A robot's tilting head sits in a fork. A reducer carries one side of it; on the other, a ball bearing runs on the head's journal. This part holds that bearing in the fork's cheek.

Distances run along the tilt axis from the head's centre.

- Bearing: 25 × 37 × 7 mm, pressed on the journal, from 41 to 48 mm. Its outer ring must be free to move 1 mm outward.
- The journal is 25 mm thick and ends at 52 mm.
- Cheek: outer face at 47 mm, bore 70 mm, eight M4 threads on 78 mm, in a recess 90 mm across.
- A belt wheel, 40 mm across, starts at 57 mm.
- The part is fitted from outside, after the head.
- Radial load: about 1.2 kN at 3 g.
- Need: 100 a year.

Every surface that matters is round and shares one axis, so the ring is turned from 6061 aluminium. The load allows it: 1,200 N on a seat of 37 × 7 mm is under 5 MPa.

A 69.96 mm spigot, 6 mm long, centres the ring in the cheek. A flange 86 mm across and 6 mm thick takes the eight M4 screws and fits the recess with 2 mm to spare all round. The outer face lies at 53 mm, 4 mm short of the belt wheel.

The bearing's seat is bored to 37.02 mm, so the outer ring slides. It is 8 mm deep for a 7 mm bearing. The spare millimetre lets the head grow with warmth without pushing the bearing against the reducer's own. Beyond the seat the bore narrows to 33 mm, which keeps the bearing in and still clears the turning journal by 4 mm.

CAD program (build123d, mm):

```python
"""Bearing ring."""

import math
from collections import namedtuple
from build123d import *

X, Y, Z = Vector(1, 0, 0), Vector(0, 1, 0), Vector(0, 0, 1)
ADD = Mode.ADD
CUT = Mode.SUBTRACT
CENTRE = [(0, 0)]


def polar(r, angle, centre=(0, 0)):
    return centre[0] + r * math.cos(math.radians(angle)), centre[1] + r * math.sin(math.radians(angle))


def ring(d, count, start=0, centre=(0, 0)):
    return [polar(d / 2, start + 360 * k / count, centre) for k in range(count)]


CLEAR = {3: 3.4, 4: 4.5, 5: 5.5, 6: 6.6, 8: 9, 10: 11, 16: 17.5}
DRILL_POINT = 140
B6805 = (25, 37, 7)
END_FLOAT = 1
Wave = namedtuple("Wave", "body flange thick bolts boss out_bolts out_screw")
WAVE_5 = Wave(90, 110, 6, ring(102, 12, 15), 52, ring(33, 10), 5)
CHEEK = 47
RING_BOLTS = ring(78, 8)
SUPPORT_Y = 41
BEARING_RING = [(19, SUPPORT_Y), (34.5, SUPPORT_Y), (34.98, 41.5), (34.98, CHEEK), (43, CHEEK), (43, 52.5), (42.5, 53), (16.5, 53),
                (16.5, SUPPORT_Y + B6805[2] + END_FLOAT), (18.51, SUPPORT_Y + B6805[2] + END_FLOAT), (18.51, 41.5)]


def plane(way, h, point=(0, 0)):
    """The plane at coordinate h that faces along way. Points across X are (y, z), across Y (x, z), across Z (x, y)."""
    u, v = point
    origin = (h, u, v) if way.X else (u, h, v) if way.Y else (u, v, h)
    return Plane(origin, x_dir=Y if way.X else X, z_dir=way)


def places(way, h, points=CENTRE):
    return [plane(way, h, point).location for point in points]


def outline(points, r=0):
    """A polygon; a third number is that corner's radius."""
    with BuildSketch() as sketch:
        with BuildLine():
            Polyline(*dict.fromkeys(tuple(p[:2]) for p in points), close=True)
        make_face()
        for p in points:
            if radius := p[2] if len(p) > 2 else r:
                fillet(sketch.vertices().sort_by_distance((*p[:2], 0))[0], radius)
    return sketch.sketch


def turned(profile, axis=Z, centre=(0, 0), mode=ADD):
    """Revolves (radius, coordinate along the axis) points."""
    base = plane(axis, 0, centre)
    revolve(base.location * (Plane.XZ * outline(profile)), Axis(base.origin, axis), mode=mode)


def sunk(spots, profile):
    """Cuts a round form at each place; profile: (radius, depth) from the mouth down."""
    with BuildPart() as form:
        turned([(0, -profile[0][1]), *[(r, -depth) for r, depth in profile]])
    with Locations(*spots):
        add(form.part, mode=CUT)


def point_length(d, point=DRILL_POINT):
    return d / 2 / math.tan(math.radians(point / 2))


def drilled(spots, d, depth, blind=False, point=DRILL_POINT):
    sunk(spots, [(d / 2, 0), (d / 2, depth), (0, depth + blind * point_length(d, point))])


with BuildPart() as holder:
    turned(BEARING_RING)
    drilled(places(-Z, CHEEK, RING_BOLTS), CLEAR[4], WAVE_5.thick)

result = holder.part
```
